An elbow motor of a robot arm stands on a cast frame above its reducer. This part joins motor and frame, centres the shaft and keeps the reducer's grease in. Datum: joint axis, z 0 on the frame's machined boss, z up.

- Frame: Ø60 bore, 11 mm deep; boss face Ø100; M4 threads on a 76 mm circle at 25°, 155°, 205° and 335°.
- Motor: face at z 8, spigot Ø50 × 3 pointing down, body 60 mm square, four M4 screws on a 70 mm circle at 45°. Its ears reach Ø80 at the corners.
- Reducer hub, Ø40, turns up to z −4.
- O-rings have 1.5 mm cord.
- Motor torque about 1.5 N m at peak; its heat should reach the frame.
- 500 a year.

Centring comes first: the Ø59.96 pilot and the Ø50 motor seat are turned on one axis. 6061-T6 carries the small torque easily and leads the motor's heat into the frame.

The disc is Ø86 × 8, which sets the motor's face at its height. The frame screws sit at 25° from the x axis, where their 7 mm heads clear the motor's flank by 38 cos 25° − 30 − 3.5 = 0.9 mm. At 45° they would lie under the motor's ears.

Grease has two ways out round this part, so there are two seals. A groove in the 7 mm pilot leaves 1.15 mm for the cord against the frame's bore. The motor seat is 4.15 mm deep for a 3 mm spigot, which leaves the same 1.15 mm below it. Both squeeze the cord by 23%. The Ø44 bore clears the turning hub by 2 mm all round.

CAD program (OpenSCAD, mm):

```openscad
// J2 flange.

$fn = 180;
eps = 0.01;

CLEAR_4 = 4.5;
PLAY = 0.04;  // off a pilot's diameter
EDGE = 0.5;  // lead-in chamfer
SEAL_W = 2.1;
SEAL_DEPTH = 1.15;
MOTOR_SPIGOT = 50;
MOTOR_CIRCLE = 35;
MOTOR_SCREW = 4;
SPIGOT_H = 3;
SPIGOT_RECESS = SPIGOT_H + SEAL_DEPTH;  // an O-ring lies under the spigot
J2_BORE = 60;
J2_FLANGE_D = 86;
J2_FLANGE_T = 8;
J2_PILOT_H = 7;
J2_FLANGE_SCREWS = spokes(38, [25, 155, 205, 335]);
J2_FLANGE_BORE = 44;
PILOT_SEAL_Z = -3.5;
MOTOR_SCREWS = ring(MOTOR_CIRCLE, 4, 45);
J2_SPIGOT_FLOOR = J2_FLANGE_T - SPIGOT_RECESS;

// Points evenly spaced on a circle.
function ring(radius, count, start = 0) =
    spokes(radius, [for (k = [0 : count - 1]) start + 360 * k / count]);

function spokes(radius, angles) =
    [for (a = angles) radius * [cos(a), sin(a)]];

// Upright round holes between two heights, open at both ends.
module holes(points, d, low, high) {
    for (p = points)
        translate([p.x, p.y, low - eps])
            cylinder(d = d, h = high - low + 2 * eps);
}

// The turned piece, each outer corner chamfered.
module turned() {
    pilot = (J2_BORE - PLAY) / 2;
    rim = J2_FLANGE_D / 2;
    spigot = MOTOR_SPIGOT / 2;
    bore = J2_FLANGE_BORE / 2;

    rotate_extrude()
        polygon([
            // pilot
            [pilot - EDGE, -J2_PILOT_H],
            [pilot, -J2_PILOT_H + EDGE],
            [pilot, 0],
            // flange
            [rim - EDGE, 0],
            [rim, EDGE],
            [rim, J2_FLANGE_T - EDGE],
            [rim - EDGE, J2_FLANGE_T],
            // spigot recess
            [spigot + EDGE, J2_FLANGE_T],
            [spigot, J2_FLANGE_T - EDGE],
            [spigot, J2_SPIGOT_FLOOR],
            // bore
            [bore + EDGE, J2_SPIGOT_FLOOR],
            [bore, J2_SPIGOT_FLOOR - EDGE],
            [bore, -J2_PILOT_H + EDGE],
            [bore + EDGE, -J2_PILOT_H]
        ]);
}

module pilot_groove() {
    translate([0, 0, PILOT_SEAL_Z - SEAL_W / 2])
        linear_extrude(SEAL_W)
            difference() {
                circle(d = J2_BORE + 1);
                circle(d = J2_BORE - 2 * SEAL_DEPTH);
            }
}

difference() {
    turned();
    pilot_groove();
    holes(J2_FLANGE_SCREWS, CLEAR_4, 0, J2_FLANGE_T);
    holes(MOTOR_SCREWS, MOTOR_SCREW, 0, J2_FLANGE_T);
}
```
